Coloured cover panel for the top of a robotic mower's outer shell. Datum: x to the tail from the rear axle, z from the ground, mm.

- Lies on the shell's top face, which rises from about 194 at x = -386 to 221 at x = -130. The shell is open under it from x = -335 to 14.
- Outer edge faces a trim piece as far back as about x = -88, and the shell's own raised shoulders behind that. Corners (x, ±y): (-386, 22), (-372, 72), (-266, 90), (-170, 101), (-132, 91), (-80, 95), (-1, 93), (12, 70).
- A control console stands up through the middle. Keep outside (x, ±y) at z = 221: (-239, 22), (-230, 58), (-134, 68), (-10, 76).
- The shell has six wells, 9 across, floors at (-355, ±30, 189), (-195, ±81, 203), (-64, ±87, 207). Each floor is 2.5 thick with a 4 mm hole, reachable from inside.
- Sun, rain, knocks from hands. No fixing may show.
- 20,000 a year.

The panel is all visible surface in full sun, so it is moulded in ASA, which keeps its colour outdoors. It follows the shell's form with a 2.5 wall and stands 0.3 off it, so small errors in either piece don't make it rock.

Six bosses, 7.2 across at the tip, reach down into the 9 mm wells and stand on their floors. Screws of 3.5 × 13 come up from inside, so none shows. After the 2.5 floor, 10.5 of thread is left for a pilot 11.2 deep.

The shell is open beneath, so the panel must finish the edge round the console itself. A lip 2 thick runs down to z = 209, stiffens that free edge and hides the gap. It stops at x = 8.

Four slotted lugs stand beside the opening, 66 × 16 at the foot. They are hollow underneath, which avoids thick lumps that would sink.

The part in CadQuery (millimetres):

```python
"""Top panel."""

import math
import cadquery as cq

SIDES = (-1, 1)
DRAFT = 1.0
LEAST_DRAFT = 0.55
TRIM_SCREW = (3.5, 13, 2.8, 4.0, 7.2)
OVERLAY_GAP = 0.3
OVERLAY_WALL = 2.5
HULL = [
    (0, [(-458, 36, 60, 30), (-446, 98, 60, 25), (-412, 168, 60, 10), (-394, 186, 60, 12), (-240, 186, 60, 0), (-75, 184, 60, 0), (60, 120, 60, 0)]),
    (3, [(-451, 34, 140, 28), (-436, 80, 139, 20), (-384, 142, 138, 10), (-350, 172, 143, 10), (-240, 172, 160, 0), (-75, 170, 184, 0), (58, 116, 192, 0)]),
    (0, [(-447, 32, 169, 26), (-432, 72, 167, 18), (-382, 136, 156, 10), (-360, 140, 160, 8), (-240, 142, 177, 0), (-75, 143, 202, 0), (56, 112, 204, 0)]),
    (0, [(-443, 30, 181, 24), (-429, 68, 179, 16), (-379, 132, 164, 10), (-358, 137, 167, 8), (-240, 139, 184, 0), (-75, 140, 208, 0), (54, 108, 209, 0)]),
    (0, [(-434, 28, 185, 22), (-423, 63, 186, 15), (-374, 125, 172, 10), (-356, 129, 173, 8), (-240, 132, 190, 0), (-75, 133, 213, 0), (52, 103, 213, 0)]),
    (12, [(-392, 22, 193, 16), (-386, 50, 193, 12), (-366, 70, 192, 9), (-345, 76, 195, 8), (-240, 88, 209, 0), (-130, 92, 219, 0), (50, 88, 217, 0)]),
    (0, [(-374, 14, 197, 8), (-371, 32, 197, 7), (-360, 43, 199, 5), (-340, 45, 202, 8), (-240, 54, 215, 0), (-130, 60, 221, 0), (46, 60, 219, 0)]),
]
WINDOW = [(-239, 22, 18), (-230, 58, 5), (-134, 68, 0), (-10, 76, 0), (86, 72, 26), (93, 22, 18)]  # round the console
WINDOW_Z, WINDOW_LIP_Z, WINDOW_LEAN = 221, 209, 4
PANEL = [(-386, 22, 18), (-372, 72, 20), (-266, 90, 0), (-170, 101, 4), (-132, 91, 4), (-80, 95, 0), (-1, 93, 4), (12, 70, 0)]
LUGS, LUG_TURN = [(-97, 80, 229), (-32, 84.5, 229)], 4  # the slotted lugs beside the console: x, y, top
LUG_BASE, LUG_TOP, LUG_SLOT, LUG_HIGH = (66, 16), (38, 11), (24, 6), 9
PANEL_SEATS = [(-355, 30, 189), (-195, 81, 203), (-64, 87, 207)]


def tan(degrees):
    return math.tan(math.radians(degrees))


def mirrored(places):
    """Each place on the left and on the right."""
    return [(p[0], side * p[1], *p[2:]) for p in places for side in SIDES]


def both(corners):
    """A right half and its mirror image, as one closed outline."""
    return corners + [(c[0], -c[1], *c[2:]) for c in corners[::-1]]


def centred(size, r=0):
    return both([(-size[0] / 2, size[1] / 2, r), (size[0] / 2, size[1] / 2, r)])


def blended(half):
    """The closed outline of a right half whose third figure is the length of each blend."""
    corners, out = both(half), []
    for k, (x, y, blend) in enumerate(corners):
        p = cq.Vector(x, y, 0)
        a = p - cq.Vector(*corners[k - 1][:2], 0)
        b = cq.Vector(*corners[(k + 1) % len(corners)][:2], 0) - p
        out.append((x, y, blend / math.tan(a.getAngle(b) / 2) if blend else 0))
    return out


def outline(corners, grow=0.0):
    """The wire round (x, y, corner radius), grown outward on every side."""
    points = [cq.Vector(c[0], c[1], 0) for c in corners]
    turn = 1 if sum(a.cross(b).z for a, b in zip(points, points[1:] + points[:1])) > 0 else -1
    ends, edges = [], []
    for k, p in enumerate(points):
        a, b = (p - points[k - 1]).normalized(), (points[(k + 1) % len(points)] - p).normalized()
        p = p + (a + b).cross(cq.Vector(0, 0, turn)) * (grow / (1 + a.dot(b)))
        r = corners[k][2] and max(corners[k][2] + grow * math.copysign(1, a.cross(b).z * turn), 0.3)
        back = r * abs(a.cross(b).z) / (1 + a.dot(b))
        ends.append((p - a * back, a, p + b * back))
    for (start, way, end), after in zip(ends, ends[1:] + ends[:1]):
        if (end - start).Length > 1e-6:
            edges.append(cq.Edge.makeTangentArc(start, way, end))
        edges.append(cq.Edge.makeLine(end, after[0]))
    return cq.Wire.assembleEdges(edges)


def frustum(*levels):
    """The ruled solid through (outline, z) or (outline, z, grow)."""
    wires = [outline(corners, *grow).moved(cq.Location((0, 0, z))) for corners, z, *grow in levels]
    return cq.Solid.makeLoft(wires, True)


def prism(corners, z0, z1, grow, draft):
    """An outline extruded from z0 to z1, narrowing by the draft on its way."""
    return frustum((corners, z0, grow), (corners, z1, grow - abs(z1 - z0) * tan(draft)))


def post(x, y, z0, z1, d, draft):
    """A boss or core pin of diameter d at z0, widening by the draft toward z1."""
    return cq.Solid.makeCone(d / 2, d / 2 + (z1 - z0) * tan(draft), z1 - z0, cq.Vector(x, y, z0))


def spans(points, closed):
    """Straight runs and blends along a chain of (point, blend), each as the three poles of a curve."""
    def back(i, j):
        (p, blend), q = points[i % len(points)], points[j % len(points)][0]
        return p + (q - p) * min(blend / (q - p).Length, 0.47)

    out = []
    for i in range(len(points) - (not closed)):
        if points[i][1]:
            out.append([back(i, i - 1), points[i][0], back(i, i + 1)])
        a, b = back(i, i + 1), back(i + 1, i)
        out.append([a, (a + b) * 0.5, b])
    return out


def ruled(first, last):
    """The face between two curves, each given by its three poles."""
    return cq.Face.makeRuledSurface(cq.Edge.makeBezier(first), cq.Edge.makeBezier(last))


def patch(first, middle, last):
    """The face with three rows of three poles."""
    face = ruled(first, last)
    surface = face._geomAdaptor()
    surface.IncreaseDegree(2, 2)
    for k, pole in enumerate(middle):
        surface.SetPole(k + 1, 2, pole.toPnt())
    return face.trim(0.0, 1.0, 0.0, 1.0)


def styled(rings, inset=0.0):
    """The solid lofted through closed rings, or the one that lies a wall's thickness inside it."""
    grid = [[cq.Vector(*c[:3]) for c in ring] for _, ring in rings]
    m, n = len(grid), len(grid[0])
    quads = [[(i, j), (i, (j + 1) % n), (i + 1, (j + 1) % n), (i + 1, j)] for i in range(m - 1) for j in range(n)]
    quads += [[(i, k) for k in (j, j + 1, n - 2 - j, n - 1 - j)[::way]] for i, way in ((0, -1), (m - 1, 1)) for j in range(n // 2 - 1)]
    corners = [[grid[i][j] for i, j in quad] for quad in quads]
    inward = -1 if sum(a.dot((c - a).cross(d - b)) for a, b, c, d in corners) > 0 else 1
    normals = {}
    for quad, p in zip(quads, corners):
        for k, key in enumerate(quad):
            normal = (p[(k + 1) % 4] - p[k]).cross(p[k - 1] - p[k]).normalized() * inward
            normals.setdefault(key, []).append(normal.toTuple())
    for (i, j), around in normals.items():
        move = (0, 0, 0)
        for _ in range(30):
            short = [inset - sum(a * b for a, b in zip(move, v)) for v in around]
            move = tuple(move[k] + sum(s * v[k] for s, v in zip(short, around)) / len(around) for k in range(3))
        grid[i][j] = grid[i][j] + cq.Vector(*move)
    curves = [spans([(p, c[3] and max(c[3] - inset / 2, 1)) for p, c in zip(row, ring)], True) for row, (_, ring) in zip(grid, rings)]
    faces = []
    for k in range(len(curves[0])):
        rails = [spans([(curve[k][pole], blend) for curve, (blend, _) in zip(curves, rings)], False) for pole in range(3)]
        faces += [patch(*poles) for poles in zip(*rails)]
    for curve in (curves[0], curves[-1]):
        faces += [ruled(curve[k], curve[-2 - k][::-1]) for k in range(len(curve) // 2 - 1)]
    return cq.Solid.makeSolid(cq.Shell.makeShell(faces)).fix()


def hull(inset=0.0):
    return styled([(blend, both(half)) for blend, half in HULL], inset)


def window(z0, grow=0.0):
    return prism(blended(WINDOW), z0, 250, grow + (z0 - WINDOW_Z) * tan(WINDOW_LEAN), -WINDOW_LEAN)


def at_lugs(shape):
    """A copy of the shape at the top of each lug."""
    return [shape.moved(cq.Location((x, y, z), (0, 0, 1), math.copysign(LUG_TURN, y))) for x, y, z in mirrored(LUGS)]


def lugs(inset=0.0):
    return at_lugs(frustum(
        (centred(LUG_BASE), -2 * LUG_HIGH, 0.3 - inset),
        (centred(LUG_BASE), -LUG_HIGH, -inset),
        (centred((LUG_TOP[0] + 2 * inset, LUG_TOP[1])), -inset, -inset),
    ))


def panel_skin():
    slot = prism(centred(LUG_SLOT, 1), 1, -5, 0, 3)
    skin = hull(-OVERLAY_GAP - OVERLAY_WALL)
    skin = skin.intersect(prism(blended(PANEL), 150, 250, 1, DRAFT)).clean()
    skin = skin.fuse(*lugs()).clean()
    skin = skin.cut(window(140)).clean()
    return skin.cut(*at_lugs(slot)).clean()


def panel_room():
    """What lies under the top panel, less its screw bosses."""
    seats = mirrored(PANEL_SEATS)
    lip = window(WINDOW_LIP_Z, 2).cut(cq.Solid.makeBox(192, 500, 60, cq.Vector(8, -250, 200)))
    bosses = [post(x, y, z, 240, TRIM_SCREW[4], DRAFT) for x, y, z in seats]
    pilots = [post(x, y, z, z + 11.2, TRIM_SCREW[2] + 0.1, -LEAST_DRAFT) for x, y, z in seats]
    room = hull(-OVERLAY_GAP).fuse(*lugs(2.2)).clean()
    room = room.cut(lip, *bosses).clean()
    return room.fuse(*pilots).clean()


result = cq.Workplane(obj=panel_skin()).cut(cq.Workplane(obj=panel_room()))
```
